Fixed in a cast aluminium flange, the cam pulls a drone's arm home and stops it at both ends of a 170° swing. Below the flange's floor lie a 7.7 mm hole, five slots 60° apart, their gap 120° anticlockwise of mid-swing from above (1.7 wide, 1.1 deep, 5° taper a side, out to radius 5.1) and, at 2.3 mm, the shaft's head with a 0.2 mm root radius and 5.62 mm seat; above the floor, the arm's sleeve bears by a 10.4 mm H6 mouth from 0.25 to 1.55, its 20° wide rib passes at radius 4.35 to 5.1 from there up, and the follower's forks pass from 3.05. The follower, a ring 5.8 to 8.1 mm across, has two valleys square to the rib, to be cut to match, and presses with 40 to 57 N; a stop takes 1 N m, and 500,000 are needed yearly.

Lobes, stops and keys in one small hard piece suit metal injection moulding: 420 stainless, hardened to 52 HRC, with only rim and bore ground, in one holding.

Two lobes stand 180° apart, while the stops allow 170°. The follower therefore rests 5° up a slope at each end and keeps pressing the arm on its stop. Each lobe is 1.3 mm high with 26° flanks, a slope of about 40°.

The stops are 1.5 mm high, 0.25 below the forks. At radius 4.7 mm, 1 N m is 213 N, or 88 MPa of shear over a root of 2.4 mm².

The rim is 10.38 mm, the sleeve's bearing. Below, a hub lengthens the shaft's seat to 3.2 mm. It ends 0.2 mm clear of the radius under the shaft's head, so a hard edge never rides up on it. The keys are 0.08 mm wider than their slots and wedge tight.

The part in CadQuery (millimetres):

```python
"""Cam."""

import math

import cadquery as cq

JOURNAL_PLAY = 0.02
GAP = 0.2
LEAD_IN, LEAD_IN_W = 0.3, 0.15  # chamfers of the close fits
KEY_DRAFT = 5
FLANGE_D = 20
HUB_H = 0.8
POCKET_FLOOR = 1.5
KEYS, KEY_STEP, KEY_W, KEY_H, KEY_REACH, KEY_R = 5, 60, 1.7, 1, 4.9, 0.2  # the cam's keys, which fit one way
KEY_GRIP = 0.08  # each key is so much wider than its tapered slot, and wedges on both flanks
SEAT_BORE = 5.6
BEARING_D = 5.5
HEAD_ROOT = 0.2
SWING = 170  # from open to folded
PEAKS, PEAK_H, PEAK_R = 2, 1.3, 1
PEAK_TIP, RAMP = 24, 26  # degrees of a peak's tip and of each flank
CAM_T, CAM_HUB_D, TRACK_D = 1.3, 7.2, 8.1
CAM_HUB_H = HUB_H + POCKET_FLOOR - HEAD_ROOT - GAP  # it ends clear of the radius under the shaft's head
STOP_D, STOP_H, STOP_ANGLE, STOP_ROOT = 10, 1.5, 40, 0.3
SLEEVE_BORE = 10.2
RIM_BORE = 10.4
RIB_ANGLE = 20
RIM_D = RIM_BORE - JOURNAL_PLAY


def sector(z, d, angle, middle=0, bore=0):
    def at(diameter, degrees):
        a = math.radians(degrees)
        return diameter / 2 * math.cos(a), diameter / 2 * math.sin(a)

    start, end = middle - angle / 2, middle + angle / 2
    outline = (
        cq.Workplane("XY", origin=(0, 0, z))
        .moveTo(*at(bore, start))
        .lineTo(*at(d, start))
        .threePointArc(at(d, middle), at(d, end))
    )
    if bore:
        outline = outline.lineTo(*at(bore, end)).threePointArc(at(bore, middle), at(bore, start))
    return outline.close()


def keys(width, reach, height):
    """The keys under the cam, or their slots in the flange."""
    outline = cq.Sketch().rect(KEY_W, width).vertices().fillet(KEY_R)
    key = cq.Workplane("XY").placeSketch(outline).extrude(-height, taper=KEY_DRAFT).val()
    return (
        cq.Workplane("XY")
        .polarArray(reach - KEY_W / 2, 0, KEY_STEP, KEYS, fill=False)
        .eachpoint(lambda loc: key.moved(loc))
    )


def peak():
    """A wedge with helical flanks, on a foot: a peak of the cam, a valley of the follower."""
    sections = [
        sector(z, SLEEVE_BORE, angle, bore=BEARING_D).val()
        for z, angle in ((0, PEAK_TIP + 2 * RAMP), (PEAK_H, PEAK_TIP))
    ]
    foot = sector(0, FLANGE_D, PEAK_TIP + 4 * RAMP).extrude(-CAM_T)
    flank_l = (SLEEVE_BORE - BEARING_D) / 2
    return (
        cq.Workplane(obj=cq.Solid.makeLoft(sections, True))
        .union(foot)
        .edges()
        .filter(lambda e: e.geomType() == "LINE" and abs(e.Length() - flank_l) < 1e-4)
        .fillet(PEAK_R)
    )


# The rim is the journal of the sleeve's mouth, and shuts the grease in
cam = (
    cq.Workplane("XZ")
    .polyline([
        (0, 0),
        (RIM_D / 2, 0),
        (RIM_D / 2, CAM_T - LEAD_IN),
        (RIM_D / 2 - LEAD_IN_W, CAM_T),
        (0, CAM_T),
    ])
    .close()
    .revolve(360, (0, 0), (0, 1))
)

# The sleeve's long rib swings between two stops
for side in (-1, 1):
    middle = 180 + side * (SWING + RIB_ANGLE + STOP_ANGLE) / 2
    cam = cam.union(sector(CAM_T, STOP_D, STOP_ANGLE, middle, TRACK_D + 2 * GAP).extrude(STOP_H))
cam = (
    cam.edges()
    .filter(lambda e: e.geomType() == "LINE" and abs(e.Center().z - CAM_T) < 1e-4)
    .fillet(STOP_ROOT)
)

track = cq.Workplane("XY").circle(TRACK_D / 2).extrude(CAM_T + 2 * PEAK_H)
wedge = peak().translate((0, 0, CAM_T)).intersect(track)
for i in range(PEAKS):
    cam = cam.union(wedge.rotate((0, 0, 0), (0, 0, 1), i * 360 / PEAKS))

# Hub that lengthens the shaft's seat, and keys
hub = cq.Workplane("XY").circle(CAM_HUB_D / 2).extrude(-CAM_HUB_H).faces("<Z").edges().chamfer(LEAD_IN_W)
cam = cam.union(hub).union(keys(KEY_W + KEY_GRIP, KEY_REACH, KEY_H))
cam = cam.faces("<Z").workplane(origin=(0, 0, 0)).hole(SEAT_BORE)

result = cam
```
